Inside a crawler's hull, the electronics stand above the motor clutches. One part has to carry them. It is needed 1,200 times a year.

Datum: the middle line and the rear pair of M3 supports, 22 mm to each side.
- Second pair of supports: 58 mm ahead, same height and spacing. Board posts with M3 studs screw through into them.
- Two more posts, to be held by this part: 16 mm ahead, 22 mm to each side. Their M3 studs are 8 mm long.
- Two motor drivers, 30 g each: centres 88 mm ahead, 16 mm to each side, each with two M3 screws 37 mm apart lengthwise.
- M5 screw heads, 8.5 mm wide and 5 mm high, stand on the supports' level on the middle line, at 0 and 42 mm ahead.
- Clutch leads rise 17 mm ahead, 13 mm to each side.
- The clutches, 30 mm across, lie lengthwise below: axes 17 mm to each side, 20 mm under the supports' level.
- Room: gears turn from 34 mm to each side; the hull's wall is 114 mm ahead.

Everything lies on one level, so a flat plate does: 62 x 120 mm, laser-cut from 3 mm 5052 sheet, with no bends. At 62 mm it stays 3 mm clear of the gears on each side, and its front edge stays 3 mm off the wall.

The drivers hang ahead of the front supports, but they weigh only 60 g together, which 3 mm sheet carries easily. The thickness is set by the threads instead: 3 mm gives M3 six turns, so the drivers and the two free posts screw straight into the plate without nuts, which nobody could reach under the plate. The free posts' studs come out 5 mm below it and end 0.4 mm from the clutches, so a thinner sheet would need shorter studs.

Over the supports the holes are 3.4 mm, for screws and studs that pass through. Two 10 mm holes let the M5 heads stand through the plate. A slot of 32 x 10 mm brings up both clutches' leads.

The part in OpenSCAD (millimetres):

```openscad
// Tray. x = 0 is the middle line, and ahead is -y. The rear supports are at y = -26; their level, the plate's underside, is z = 120.

$fn = 96;

SIDES = [-1, 1]; // right, left
CLEAR_3 = 3.4; // ISO 273 medium
BLOCK_TOP = 120;
POST_X = 22;
MOTOR_PLATE_Y = -26;
MOTOR_PLATE_T = 10;
HEEL_BOLT_Y = -68;
POST_Y = [-84, -42];
TRAY_T = 3;

BLOCK_BOLTS = [for (y = [HEEL_BOLT_Y, MOTOR_PLATE_Y]) [0, y]];
FRONT_POSTS = [for (s = SIDES) [s * POST_X, POST_Y[0]]]; // over the front supports
REAR_POSTS = [for (s = SIDES) [s * POST_X, POST_Y[1]]]; // the two that the tray alone holds
TRAY_BOLTS = [for (s = SIDES) [s * POST_X, MOTOR_PLATE_Y]];
DRIVERS = [for (s = SIDES) [s * 16, -114]];
DRIVER_BOLTS = [for (y = [-18.5, 18.5]) [0, y]];
TRAY_THREADS = concat([for (d = DRIVERS, p = DRIVER_BOLTS) d + p], REAR_POSTS);
CLUTCH_LEAD_Y = MOTOR_PLATE_Y - 17;

module rect(u0, u1, v0, v1, r) {
    translate([u0 + r, v0 + r])
        offset(r = r)
            square([u1 - u0 - 2 * r, v1 - v0 - 2 * r]);
}

module slot(u0, v0, u1, v1, r) {
    hull() {
        translate([u0, v0]) circle(r);
        translate([u1, v1]) circle(r);
    }
}

module holes(places, d) {
    for (p = places)
        translate(p) circle(d = d);
}

module tray_plan() {
    rect(-31, 31, -137, MOTOR_PLATE_Y + MOTOR_PLATE_T / 2 + 4, 4);
}

module tray() {
    translate([0, 0, BLOCK_TOP])
        linear_extrude(height = TRAY_T)
            difference() {
                tray_plan();
                holes(concat(FRONT_POSTS, TRAY_BOLTS), CLEAR_3);
                holes(BLOCK_BOLTS, 10);
                holes(TRAY_THREADS, 3);
                slot(-11, CLUTCH_LEAD_Y, 11, CLUTCH_LEAD_Y, 5); // the clutch leads come up here
            }
}

tray();
```
